- Lies on each open shelf of a serving robot and keeps cans, bottles and trays from sliding.
- Datum: middle of the shelf's top face; y is the direction of travel.
- Shelf: 396 (x) x 500 mm, corners R68.
- Lips, 3 mm thick, stand on the straight edges: 254 mm long and 6 mm high at both ends, 360 mm long and 17 mm high at both sides. The corners have none.
- Load: up to 10 kg of goods, braked at 1.4 m/s² in normal driving. At an emergency stop the brakes hold with 85 N, which stops the 39 kg robot at 2.2 m/s² when it carries only a few cans.
- Drinks drip on it. It is taken out and washed every day, so it must come off without tools.
- Touches food packaging and hands, up to 40 °C.
- 9,000 a year.

The hardest stop, at 2.2 m/s², needs a friction of 2.2 / 9.81 = 0.22, plus a reserve for wet packaging. Silicone grips well, stands daily washing and is soft enough to lie flat, so the mat is compression-moulded from it in one piece.

The base is 1.8 mm thick and carries rounded ribs 1 mm high, 8 mm apart. They run across the direction of travel, so goods press into them when the robot brakes. Drips collect in the grooves, below the feet of the cans.

The outline follows the shelf's edge and is cut back round each lip with 2.5 mm of play. The lips hold the mat in place, so it needs no glue or studs and lifts straight out. At 2.8 mm in all, it still leaves the low end lips 3.2 mm above its surface.

The play is this wide because silicone moves. From 20 to 40 °C the mat grows about 2 mm more than the PC-ABS shelf, and a silicone moulding of this length scatters by about 0.5%, or 2.5 mm. That makes 4.5 mm, and between the end lips the mat has 5 mm to spare. A play of 0.3 mm would leave it only 0.6 mm, and it would bow up under the cans. At the corners, which have no lips, the mat can reach about 3.5 mm past the shelf's edge when it lies hard against two lips; it is soft, and nothing stands in its way there.

The part in CadQuery (millimetres):

```python
"""Mat."""

import cadquery as cq

GAP = 2.5  # play round the shelf's lips, for the silicone's growth and moulding scatter
SHELF_W, SHELF_L, SHELF_R, SHELF_T = 396, 500, 68, 3
END_LIP = (254, 9)
SIDE_LIP = (360, 20)
MAT_T, MAT_RIB_H, MAT_PITCH = 1.8, 1, 8


def shelf_plan(height):
    return (
        cq.Workplane("XY")
        .box(SHELF_W, SHELF_L, height, centered=(True, True, False))
        .edges("|Z")
        .fillet(SHELF_R)
    )


def shelf_lips():
    """Each lip as its length, height from the shelf's underside, distance from the middle and turn about z."""
    return [(*lip, edge, turn) for lip, edge, first in ((END_LIP, SHELF_L / 2, 0), (SIDE_LIP, SHELF_W / 2, 90)) for turn in (first, first + 180)]


count = SHELF_L // MAT_PITCH + 1
wave = [(count * MAT_PITCH / 2 - k * MAT_PITCH / 4, MAT_T + MAT_RIB_H / 2 * (1 + (0, 1, 0, -1)[k % 4])) for k in range(4 * count + 1)]

section = cq.Workplane("YZ", origin=(-SHELF_W, 0, 0)).moveTo(*wave[0])
for k in range(0, 4 * count, 2):
    section = section.threePointArc(wave[k + 1], wave[k + 2])
mat = (
    section.lineTo(wave[-1][0], 0)
    .lineTo(wave[0][0], 0)
    .close()
    .extrude(2 * SHELF_W)
    .intersect(shelf_plan(5))
)

for length, _, edge, turn in shelf_lips():
    notch = (
        cq.Workplane("XY")
        .box(length + 2 * GAP, SHELF_T + GAP + 1, 5, centered=(True, False, False))
        .translate((0, edge - SHELF_T - GAP, 0))
        .rotate((0, 0, 0), (0, 0, 1), turn)
    )
    mat = mat.cut(notch)

result = mat
```
